The foot carries a 25 kg robot arm on a mobile platform and lets its supply cable in. Heights are from the underside, angles from the cable's side.

- Below: a flat plate with four M10 threads on a 148 mm circle at 45°, and two 6 mm dowels on a 160 mm circle at 90° and 270°, standing 7 mm proud.
- Above, at 92 mm: a turning unit 120 mm across. From 110 mm up it carries the arm's shoulder, 120 mm wide, which juts out sideways past the foot and turns with it. Its fixed spigot, 97.94 mm across and 13 mm long, enters the foot. At height 85 mm the spigot has twelve radial M4 threads at 15° + 30° steps, and 4 mm pin holes at 90°, 180° and 270°.
- A rubber cover and seal, 115 mm inside and 118 mm outside, lie round the top 11.5 mm.
- Cable socket: level, face 88 mm from the axis, height 33 mm; 20 mm opening, two M3 threads 30 mm apart.
- Inside: a cable coil 90 mm across.
- Load: 330 Nm in twist or tilt.
- Greenhouse air; 400 a year.

The foot must be hollow for the coil, wide at the plate and narrow at the top. At 400 a year that suits a sand casting in A356 with a cored room. The round outside has at least 1.5° of draft, and the neck's wall is about 8 mm.

The plate's screws stand outside the neck, in open pockets. Their 16 mm heads begin 66 mm from the axis and the round unit above ends at 60, so a key comes straight down past it, except under the shoulder, which covers one or two of the screws at a time. The screws are tightened before the unit goes on. Later the shoulder is turned aside, and the same key reaches the covered ones. A 330 Nm tilt pulls two of the screws with 330 / (2 × 0.105) = 1.6 kN each, on a floor 16 mm thick.

The top is bored 98 mm for the spigot after casting. Each M4 head gets a flat seat with 4.2 mm of metal under it, sunk so that the cover lies flat.

One dowel has a round hole. The other has a radial slot of 6.6 × 6.02 mm, which takes up the error in the dowels' distance and still stops the foot from turning.

The part in CadQuery (millimetres):

```python
"""Foot."""

import math
import cadquery as cq

SHOULDER_HEIGHT = 170  # axis 2 above the foot's face
HEAD_ROOM = 0.5
LEAD_IN, EDGE = 0.5, 0.3
PITCH = {3: 0.5}
CLEARANCE = {4: 4.5, 10: 11}
CAP_HEAD = {4: 7}  # ISO 4762
# housing
BARREL_D, PORT_D, PORT_Z = 120, 118, 76
# seams: radial dowels carry the torque, and radial screws draw the port's ring tight on the spigot
SPIGOT_D, SPIGOT_LEN = 98, 13
SEAM_COUNT, SEAM_M, SEAM_Z, SEAM_DOWEL_D = 12, 4, 7, 4
SEAT_END_D, BAND_W = 16, 11.5
SEAM_GAP = 2
BAND_T = 1.5
SEAM_DOWEL_ANGLES = (90, 180, 270)
REBATE_D = PORT_D - 2 * BAND_T
SEAM_SEAT = REBATE_D - 2 * (SEAM_M + EDGE)

FOOT_D, FOOT_RIM, FOOT_NECK_Z, FOOT_WALL, FOOT_DRAFT = 174, 12, 60, 8, 1.5
FOOT_H = SHOULDER_HEIGHT - PORT_Z - SEAM_GAP
FOOT_PCD = 148
FOOT_M = 10
POCKET_W = 21
POCKET_Z = 16
COLUMN_WALL = 5
DOWEL_D, DOWEL_LEN, DOWEL_PCD = 6, 16, 160
DOWEL_SLOT = (6.6, 6.02)  # one dowel places the foot, and the other only clocks it, in a slot that points at the first
INLET_X, INLET_Z, INLET_W, INLET_TOP, INLET_BORE, INLET_PITCH = 88, 33, 46, 50, 20, 30


def turned(corners):
    """A round piece from corners (diameter, z); a third figure rounds that corner."""
    body = cq.Workplane("XZ").polyline([(c[0] / 2, c[1]) for c in corners]).close().revolve(360, (0, 0, 0), (0, 1, 0))
    for d, z, size in (c for c in corners if len(c) > 2):
        # a full circle's centre lies on the axis
        body = body.edges(cq.selectors.NearestToPointSelector((0, 0, z))).fillet(size)
    return body


def radial_bore(d, across, depth):
    """A bore for the seam, inward along x from the diameter across."""
    return cq.Workplane("YZ", origin=(across / 2, 0, FOOT_H - SEAM_Z)).circle(d / 2).extrude(-depth)


def cut_port(body):
    """A port: the bore for the spigot, the rebate for seal and band, and the screws and dowels that the band hides."""
    spigot = turned([(0, FOOT_H - SPIGOT_LEN - 1), (SPIGOT_D, FOOT_H - SPIGOT_LEN - 1), (SPIGOT_D, FOOT_H - LEAD_IN),
                     (SPIGOT_D + 2 * LEAD_IN, FOOT_H), (0, FOOT_H)])
    rebate = (
        cq.Workplane("XY", origin=(0, 0, FOOT_H - BAND_W))
        .circle(REBATE_D / 2 + 20)
        .circle(REBATE_D / 2)
        .extrude(BAND_W)
    )
    body = body.cut(spigot).cut(rebate)

    # The flat pockets for the seam screws' heads; their ends run out with the radius of a keyseat cutter
    seats = (
        cq.Workplane("XY", origin=(0, 0, FOOT_H - SEAM_Z))
        .polarArray((SEAM_SEAT + SEAT_END_D) / 2, 180 / SEAM_COUNT, 360, SEAM_COUNT)
        .slot2D(CAP_HEAD[SEAM_M] + SEAT_END_D, SEAT_END_D, 90)
        .extrude((CAP_HEAD[SEAM_M] + HEAD_ROOM) / 2, both=True)
    )
    body = body.cut(seats)

    screw = radial_bore(CLEARANCE[SEAM_M], SEAM_SEAT, (SEAM_SEAT - SPIGOT_D) / 2 + 1)
    for k in range(SEAM_COUNT):
        body = body.cut(screw.rotate((0, 0, 0), (0, 0, 1), 360 * (k + 0.5) / SEAM_COUNT))

    # Three of the four quarters have a dowel, so a seam closes in one way only.
    dowel = radial_bore(SEAM_DOWEL_D, REBATE_D, (REBATE_D - SPIGOT_D) / 2 + 1)
    for angle in SEAM_DOWEL_ANGLES:
        body = body.cut(dowel.rotate((0, 0, 0), (0, 0, 1), angle))
    return body


def foot_body():
    """The foot's outside as cast."""
    draft = 2 * math.tan(math.radians(FOOT_DRAFT))
    top = BARREL_D - draft * BAND_W
    outside = turned([(0, 0), (FOOT_D, 0), (FOOT_D - draft * FOOT_RIM, FOOT_RIM, 6),
                      (top + draft * (FOOT_H - FOOT_NECK_Z), FOOT_NECK_Z, 12), (top, FOOT_H), (0, FOOT_H)])
    # the connector's boss
    boss_foot = cq.Sketch().rect(40, INLET_W).vertices().fillet(4)
    boss_top = cq.Sketch().rect(40, INLET_W - 5).vertices().fillet(4)
    boss = (
        cq.Workplane("XY")
        .placeSketch(
            boss_foot.moved(cq.Location((INLET_X - 20, 0, 0))),
            boss_top.moved(cq.Location((INLET_X, 0, INLET_TOP), (0, 1, 0), 22) * cq.Location((-20, 0, 0))),
        )
        .loft()
    )
    return outside.union(boss)


def foot_room():
    """The cored room in the foot, less the columns round the screws."""
    neck, inner = BARREL_D - 2 * FOOT_WALL, FOOT_D - 24
    inside = turned([(0, 0), (inner, 0), (inner, FOOT_RIM + 8, 6), (neck, FOOT_NECK_Z - 1, 12), (neck, FOOT_H - SPIGOT_LEN - 7),
                     (SPIGOT_D - 4, FOOT_H - SPIGOT_LEN - 1), (0, FOOT_H - SPIGOT_LEN - 1)])
    # the bay behind the connector
    bay = (
        cq.Workplane("XY")
        .box(INLET_X - 8.5, INLET_W - 16, INLET_TOP - 4, centered=(False, True, False))
        .edges("|Z")
        .fillet(5)
    )
    columns = (
        cq.Workplane("XY")
        .polarArray(FOOT_PCD / 2, 45, 360, 4)
        .circle(POCKET_W / 2 + COLUMN_WALL)
        .extrude(FOOT_H)
    )
    return inside.union(bay).cut(columns)


piece = cut_port(foot_body().cut(foot_room()))

# foot screws, with pockets that are open to the outside
pockets = (
    cq.Workplane("XY", origin=(0, 0, POCKET_Z))
    .polarArray(FOOT_PCD / 2 + POCKET_W / 2, 45, 360, 4)
    .slot2D(2 * POCKET_W, POCKET_W)
    .extrude(FOOT_H)
)
screws = cq.Workplane("XY").polarArray(FOOT_PCD / 2, 45, 360, 4).circle(CLEARANCE[FOOT_M] / 2).extrude(POCKET_Z)
piece = piece.cut(pockets).cut(screws)

# foot dowels
dowel_hole = cq.Workplane("XY").center(0, DOWEL_PCD / 2).circle(DOWEL_D / 2).extrude(DOWEL_LEN / 2)
dowel_slot = cq.Workplane("XY").center(0, -DOWEL_PCD / 2).slot2D(*DOWEL_SLOT, 90).extrude(DOWEL_LEN / 2)
piece = piece.cut(dowel_hole).cut(dowel_slot)

# inlet, and its blind threads with the core holes running on beneath them
inlet = cq.Workplane("YZ", origin=(INLET_X, 0, INLET_Z))
inlet_screws = [(INLET_PITCH / 2, 0), (-INLET_PITCH / 2, 0)]
piece = (
    piece.cut(inlet.circle(INLET_BORE / 2).extrude(-30))
    .cut(cq.Workplane("YZ", origin=(INLET_X, 0, INLET_Z)).pushPoints(inlet_screws).circle(3 / 2).extrude(-6))
    .cut(
        cq.Workplane("YZ", origin=(INLET_X, 0, INLET_Z))
        .pushPoints(inlet_screws)
        .circle((3 - PITCH[3]) / 2)
        .extrude(-(6 + 2 * PITCH[3]))
    )
)

result = piece
```
